- Job: take up the last gap on a truck's load wheel axle, so that the wheel can't shift sideways.
- Datum: the inner chassis plate's face. The outer bearing's inner ring ends at 163.65 mm; the outer chassis plate begins at a nominal 167.3 mm. That plate is welded, so the true gap differs from truck to truck.
- The axle is 44.98 mm in diameter and stands still.
- The bearing's inner ring is 61 mm outside. Beyond it, the outer ring and seal turn.
- The axle's M16 bolts squeeze the whole stack with up to 80 kN.
- Indoors, dry; 40 a year.

Because the gap is only known after welding, this is a turned ring that is faced to the measured bay. The nominal length is 3.65 mm.

The outside is 56 mm. It bears on the 61 mm inner ring and stays clear of the turning seal. The bore is 45.2 mm, which slides over the axle with 0.22 mm of play.

With 0.5 mm chamfers on the edges, the end face runs from 46.2 to 55 mm, which is 700 mm². The bolts' 80 kN then presses with 114 MPa, well inside what S355 takes, so no hardening is needed. The ring doesn't turn on anything and needs no running surface.

The part in FreeCAD (millimetres):

```python
"""Wheel shim. z = 0 is its end on the bearing, 163.65 from the inner chassis plate's face; +Z points to the outer plate."""

import FreeCAD as App
import Part
from FreeCAD import Vector

T13 = 12.7
HALF = 725
SKIRT_IN = HALF - T13
SIDE_OUT = 545
WHEEL_BAY = SKIRT_IN - SIDE_OUT
LOAD_W = 160
WHEEL_SHIM = (WHEEL_BAY - LOAD_W) / 2


def section(*points):
    """The half section (diameter, z) of a turned piece."""
    corners = [Vector(d / 2, 0, z) for d, z in points]
    return Part.Face(Part.makePolygon(corners + corners[:1]))


def sleeve_section(bore, outside, length, edge=0.5):
    b, o, e = bore, outside, 2 * edge
    return section((b + e, 0), (o - e, 0), (o, edge), (o, length - edge), (o - e, length), (b + e, length), (b, length - edge), (b, edge))


def make_sleeve(bore, outside, length):
    return sleeve_section(bore, outside, length).revolve(Vector(0, 0, 0), Vector(0, 0, 1), 360)


result = make_sleeve(45.2, 56, WHEEL_SHIM)
Part.show(result)
```
